- Carries brackets, 40 × 17 × 14 mm and 13 g, up the inside wall of a vibratory bowl to its rim. They climb clockwise by shaking, some lying along the track and some on end.
- Datum: bowl axis; heights above the bench; angles anticlockwise from above.
- Wall: inside radius 197.1.
- Start: -100°, outer edge at 299.2, flush with a strip banked 7° down to the wall.
- End: 137°, after one full turn and 123° more, outer edge at 373.0, where a lane of the same bank leads outward.
- A window in the wall has a top that rises from 299.5 at -148° to 310.5 at -195°. The track passes above it.
- Load: about 76 brackets, 1 kg, shaken ±0.41 mm at 95 Hz.
- The bowl is welded stainless 304. Dry room.
- 120 a year.

From 299.2 to 373.0 mm in 483° makes a pitch of 55 mm. Less the strip's own thickness, that leaves 53 mm between turns, so a bracket standing 40 mm high passes under the next one. The slope is only 2.5° at the wall and 3° at the inner edge. The underside clears the window's top by 5 mm at its start and 1.3 mm at its end.

The strip is 32 mm wide. A bracket along the wall takes 17, and a second row still has 15 of its 17 mm supported, so both rows climb. The 7° bank keeps the file against the wall and matches the lanes at both ends.

It is 1.9 mm stainless 304, rolled on edge. The outer edge stretches by about 16 / 181 = 9%, which this steel takes easily. One long strip also has no joints along the way to catch a bracket. Its outer edge stands 0.05 mm from the wall, ready to weld.

The part in CadQuery (millimetres):

```python
"""Inner track. Drawn about the bowl's axis, starting on +x with its upper outer edge at z = 0; in the bowl it is turned to -100° and raised by 299.2."""

import math
import cadquery as cq

SHEET = 1.9
ROOT_GAP = 0.05
WALL_IN = 197.1
TRACK_R, TRACK_W, TRACK_PITCH, TRACK_BANK, TRACK_TURNS = WALL_IN - ROOT_GAP, 32, 55, 7, 2
TRACK_START = -100
OUTLET_START = 137

# A strip that is rolled on edge, falls outward by its bank and runs clockwise.
sweep_angle = TRACK_START - (OUTLET_START - 360 * TRACK_TURNS)
path = cq.Wire.makeHelix(
    TRACK_PITCH,
    TRACK_PITCH * sweep_angle / 360,
    TRACK_R - TRACK_W / 2 * math.cos(math.radians(TRACK_BANK)),
    lefthand=True,
)

result = (
    cq.Workplane("XZ", origin=(TRACK_R, 0, 0))
    .transformed(rotate=(0, 0, -TRACK_BANK))
    .center(-TRACK_W / 2, -SHEET / 2)
    .rect(TRACK_W, SHEET)
    .sweep(path, isFrenet=True)
)
```
